Six sealed keys on a robotic mower need a soft cover that keeps rain off the board below and lets its lamps shine through; 30,000 are wanted a year. Heights count from the board's upper face, positions from the axis of a stop button (forward, sideways). The housing's ceiling is at 16.4 mm and its outer top at 18.4 mm. At the ceiling the inside is 61 mm long, from 21.6 mm behind the button's axis to 39.6 mm ahead of it, and 83 mm wide, and the button's well fills its middle from the rear edge to 25 mm forward, up to 30 mm to each side. Key openings of 18.6 x 8.6, 14.6 x 8.6 and 9.6 x 16.6 mm lie at (-6, ±35), (15, ±33.5) and (32, ±10). Under the middle of each a switch ends at 7.7 mm. Wet, gloved fingers press them in frost and sun.

One translucent silicone pressing does all of it: it stays soft in frost, seals, and passes the lamps' light.

The pad is a horseshoe round three sides of the button's well. A wall 1.4 mm thick runs all round it and stands on the board, so water that enters at a key opening can't reach the switches. On top of that wall a bead 0.4 mm high is squeezed against the housing's ceiling and closes the other path.

Between the walls hangs a roof 0.4 mm thick, which bends when a key is pressed. The four side keys are 6 mm wide and the two front ones 8 mm long, so at least 0.8 mm of roof is free all round each key. Keys that fill the present openings, 8 mm wide and 9 mm long, would leave only 0 to 1.2 mm beside the rear ones; a roof 1.2 mm thick could hardly bend there, and a push would bear on the walls instead and could pull the bead off the ceiling. The housing's designer is therefore asked to reduce the openings to 18.6 x 6.6, 14.6 x 6.6 and 8.6 x 16.6 mm, which keeps the gap round the keys at 0.3 mm.

A key moves about 0.65 mm: 0.4 to the switch and some 0.25 to trip it. That stretches the roof by less than a third where it is narrowest, which silicone bears easily, and by 9% at the rear keys' mean free width of 1.5 mm. With silicone of about 2 N/mm2, the stretch (2 x 0.4 x 0.09 x 0.4 = 0.03) and the bending (0.02) pull on each mm of wall with 0.05 N, or some 2 N round the whole key. The bead, squeezed by 0.4 mm on a wall 1.4 mm thick and 16.4 mm high, presses with 2 x 1.4 x 0.4 / 16.4 = 0.07 N per mm, so at that width it stays on the ceiling. But along about a third of the rear keys' long sides less than 1.3 mm is free, and where it is only 0.9 mm the pull reaches some 0.2 N per mm. There the bead can leave the ceiling while a key is held down, and let a little water past. The first pads must therefore be tried under a spray with each key held down. Each key rises 2 mm above the housing, enough to feel with a glove, and its sides lean in by 4 degrees so it doesn't rub in its opening. Underneath, a post 4.4 mm wide at its root reaches down to 0.4 mm above the switch. The key then doesn't rest on the switch, yet acts after a short push.

The model, in build123d:

```python
"""Keypad. Translucent: the lamps on the board shine through its keys.

The board's upper face lies at z = 248.6 and the stop button's axis at x = 40, y = 0; x points forward. The pod is the housing.
"""

import math
from build123d import *

POD = [(15, 0), (16, 24), (22, 44), (66, 42), (82, 16), (82, 0)]  # half of its outline
POD_TOP, POD_WALL = 267, 2
PANEL_Z = 247
KEYPAD_RIM, KEYPAD_BEAD = 1.4, 0.4  # a wall all round the keypad stands on the board, and its bead is squeezed against the pod
KEYPAD_ROOF = 0.4  # thin enough to bend in the narrow strip between key and wall
BUTTON = [(17, 0), (19, 28), (63, 24), (63, 0)]
BUTTON_X = 40
KEYS = [(34, 35, 18, 6), (55, 33.5, 14, 6), (72, 10, 8, 16)]  # x, y on each side, length, width
BOARD = 1.6


def tan(degrees):
    return math.tan(math.radians(degrees))


def pin(at, z0, z1, d0, d1=None, draft=0.6):
    """A drafted round from z0 to z1: d0 across at z0, and narrowing toward z1 unless d1 is given."""
    d1 = d0 - 2 * abs(z1 - z0) * tan(draft) if d1 is None else d1
    plane = Plane((*at[:2], z0), z_dir=(0, 0, 1 if z1 > z0 else -1))
    return Solid.make_cylinder(d0 / 2, abs(z1 - z0), plane) if d0 == d1 else Solid.make_cone(d0 / 2, d1 / 2, abs(z1 - z0), plane)


def pairs(places):
    return [(x, side * y, *rest) for x, y, *rest in places for side in (-1, 1)]


def grown(points, by):
    """A closed polygon with each side moved outward."""
    points = [Vector(*p) for p in points]
    turn = math.copysign(1, sum(p.cross(q).Z for p, q in zip(points, points[1:] + points[:1])))
    normals = [(q - p).normalized().cross(Vector(0, 0, turn)) for p, q in zip(points, points[1:] + points[:1])]
    return [tuple(p + (m + n) * (by / (1 + m.dot(n))))[:2] for p, m, n in zip(points, normals[-1:] + normals, normals)]


def outline(points, by=0, radius=0):
    """A polygon as a face, grown by so much, with round corners."""
    face = Face(Wire.make_polygon(grown(points, by)))
    return face.fillet_2d(radius + by, face.vertices()) if radius else face


def prism(points, z0, z1, draft=1, by=0, radius=0, plane=Plane.XY):
    """A polygon, grown by so much at z0, that narrows with its draft toward z1."""
    ends = ((z0, by), (z1, by - abs(z1 - z0) * tan(draft)))
    return Solid.make_loft([plane.offset(z) * outline(points, b, radius).outer_wire() for z, b in ends], ruled=True)


def oblong(x0, x1, y0, y1):
    return [(x0, y0), (x1, y0), (x1, y1), (x0, y1)]


def whole(half):
    """An outline from its half, without the two points on the middle."""
    return [*half[1:-1], *((x, -y) for x, y in half[-2:0:-1])]


KEY_SPOTS = pairs(KEYS)
PANEL_TOP = PANEL_Z + BOARD
TACT_TOP = PANEL_TOP + 7.7


def key_shape(key):
    x, y, long, wide = key
    return oblong(x - long / 2, x + long / 2, y - wide / 2, y + wide / 2)


def keypad_shape(by):
    """A horseshoe round the stop button's well."""
    well = [(x - 20 * (x < BUTTON_X), y + math.copysign(1.8, y) * (x < BUTTON_X)) for x, y in whole(BUTTON)]
    return outline(whole(POD), by - POD_WALL - 0.6, 6) - outline(well, 2.4 - by, 3)


top = POD_TOP - POD_WALL
with BuildPart() as keypad:
    with BuildSketch(Plane.XY.offset(PANEL_TOP)):
        add(keypad_shape(0))
    extrude(amount=top + KEYPAD_BEAD - PANEL_TOP)
    for z, high, rim in ((PANEL_TOP, top - KEYPAD_ROOF - PANEL_TOP, KEYPAD_RIM), (top, KEYPAD_BEAD, KEYPAD_RIM - 0.3)):
        with BuildSketch(Plane.XY.offset(z)):
            add(keypad_shape(-rim))
        extrude(amount=high, mode=Mode.SUBTRACT)
    add([prism(key_shape(k), top - 0.5, POD_TOP + 2, 4, radius=2) for k in KEY_SPOTS])
    add([pin(k, top, TACT_TOP + 0.4, 4.4, draft=2) for k in KEY_SPOTS])  # rooted in the key, as the roof is thin

result = keypad.part
```
